A robotic thumb is moved by two small screw drives. This part holds one drive together and ties it to the hand. Datum: motor face x = 0, screw axis along x, mounting face at y = -9.

- Motor: 12 mm across, 6.5 mm pilot, two M1.6 threads at z = ±5.
- Screw: M4, with a 6 mm hub that enters from the motor's end; 3 mm journal ending at x = 39.2.
- Journal: 3 × 4.5 × 3 mm wrapped bush. A 3 × 8 × 3.5 mm thrust bearing seats at x = 30.4; a second, with a 1.5 mm nut, lies beyond.
- Nut: 9 mm long, y = -6 to 3.7. Stop it turning and tilting. One nut also straddles its guide, with jaws 6.88 mm apart.
- Position sensor: back at z = 3.4, M1.6 screws at (7, 5.2) and (23.8, 5.2).
- Mounting: M2 screws from below at x = 6, 21.5 or 28.5, in a groove 6.9 mm wide.
- Thrust: 360 N either way.
- 200 a year, dry indoor use.

Both thrust bearings bear on the far wall, and the thrust leaves through the rail to the hand; the motor takes none. I close the frame: a rail below the nut and a beam above it join both ends. A wall on the rail alone would bend like a bracket.

The frame is milled from 7075 and anodised, which gives the bronze nut a hard track with 0.04 mm of play on each side. It is 6.8 mm wide, to suit the groove and the straddling nut. The window's corners have a 1.1 mm radius for a small end mill.

The beam has its smallest area at the sensor's threads: (3.16 - 1.6) × 6.8 = 10.6 mm². It takes at most some 200 of the 360 N, or 19 MPa before bending. The rail's bending counts for more. Without the beam's help it would be 360 × 7.52 = 2707 N mm, on (6.8 - 2) × 2.96² / 6 = 7.0 mm³ at an M2 thread: 386 MPa, and 25 more from the direct load. 7075-T6 yields at about 500 MPa, so the rail holds even then. Over the inner bearing the window rises to y = 5.2, to clear its 4 mm radius.

The end wall is 3.2 mm thick, enough for the 3 mm bush, and leaves thread for the lock nut. At the motor, 2 mm ears widen the frame to 13.2 mm, so the screw heads lie beside the body. The reamed 6.5 mm pilot bore also lets the screw's hub in.

The part in CadQuery (millimetres):

```python
"""Drive frame."""

import cadquery as cq

LEAD_IN = 0.6  # a 0.3 chamfer, on the diameter
MOTOR_PILOT_D = 6.5
MOTOR_SCREW_Z = 5
THRUST_W = 3.5
THRUST_SHIM = 0.3
WRAPPED_BUSH_OD = 4.5  # housing bore
SCREW_SHOULDER_X = 26.6
NUT_TOP = 3.7
NUT_SOLE = -6
GUIDE_GAP = 0.04
RAIL_Y, BEAM_Y, THRUST_WALL_X = NUT_SOLE - GUIDE_GAP, NUT_TOP + GUIDE_GAP, SCREW_SHOULDER_X + THRUST_SHIM + THRUST_W
THRUST_WALL_T, THRUST_BAY_Y, CRADLE_CORNER = 3.2, 5.2, 1.1
CRADLE_HALF, CRADLE_TOP, CRADLE_SOLE, CRADLE_L = 3.4, 6.9, -9, THRUST_WALL_X + THRUST_WALL_T
FLANGE_T, FLANGE_HALF, FLANGE_EAR_Y = 2, 6.6, 4.2
FRAME_SCREWS_X = (6, 21.5, 28.5)  # the thumb takes the first two, the palm frame the outer two
POT_SCREWS = ((7, 5.2), (23.8, 5.2))
RAIL_T = RAIL_Y - CRADLE_SOLE


def oblong(x, y, half):
    """A block over the spans x and y, twice half thick."""
    (x0, x1), (y0, y1) = x, y
    return (
        cq.Workplane("XY")
        .box(x1 - x0, y1 - y0, 2 * half)
        .translate(((x0 + x1) / 2, (y0 + y1) / 2, 0))
    )


def cradle():
    """A drive's closed frame: the motor flange, the rail and the beam that guide the nut, and the wall that takes the thrust."""
    body = oblong((0, CRADLE_L), (CRADLE_SOLE, CRADLE_TOP), CRADLE_HALF)
    for start, top in ((FLANGE_T, BEAM_Y), (SCREW_SHOULDER_X, THRUST_BAY_Y)):
        window = oblong((start, THRUST_WALL_X), (RAIL_Y, top), CRADLE_HALF)
        body = body.cut(window.edges("|Z").fillet(CRADLE_CORNER))
    return body.union(oblong((0, FLANGE_T), (-FLANGE_EAR_Y, FLANGE_EAR_Y), FLANGE_HALF))


# A thread is drawn at its major diameter.
result = (
    cradle()
    # motor pilot and screws
    .copyWorkplane(cq.Workplane("ZY"))
    .pushPoints([(0, 0)])
    .cskHole(MOTOR_PILOT_D, MOTOR_PILOT_D + LEAD_IN / 2, 90, depth=FLANGE_T + CRADLE_CORNER)
    .copyWorkplane(cq.Workplane("ZY"))
    .pushPoints([(-MOTOR_SCREW_Z, 0), (MOTOR_SCREW_Z, 0)])
    .hole(1.8, FLANGE_T)
    # bush in the thrust wall
    .copyWorkplane(cq.Workplane("ZY", origin=(THRUST_WALL_X, 0, 0)))
    .pushPoints([(0, 0)])
    .cskHole(WRAPPED_BUSH_OD, WRAPPED_BUSH_OD + LEAD_IN, 90, depth=THRUST_WALL_T)
    # pot screws, across the beam
    .copyWorkplane(cq.Workplane("XY", origin=(0, 0, CRADLE_HALF)))
    .pushPoints(POT_SCREWS)
    .hole(1.6, 2 * CRADLE_HALF)
    # frame screws, up through the rail
    .copyWorkplane(cq.Workplane("XZ", origin=(0, CRADLE_SOLE, 0)))
    .pushPoints([(x, 0) for x in FRAME_SCREWS_X])
    .hole(2, RAIL_T)
)
```
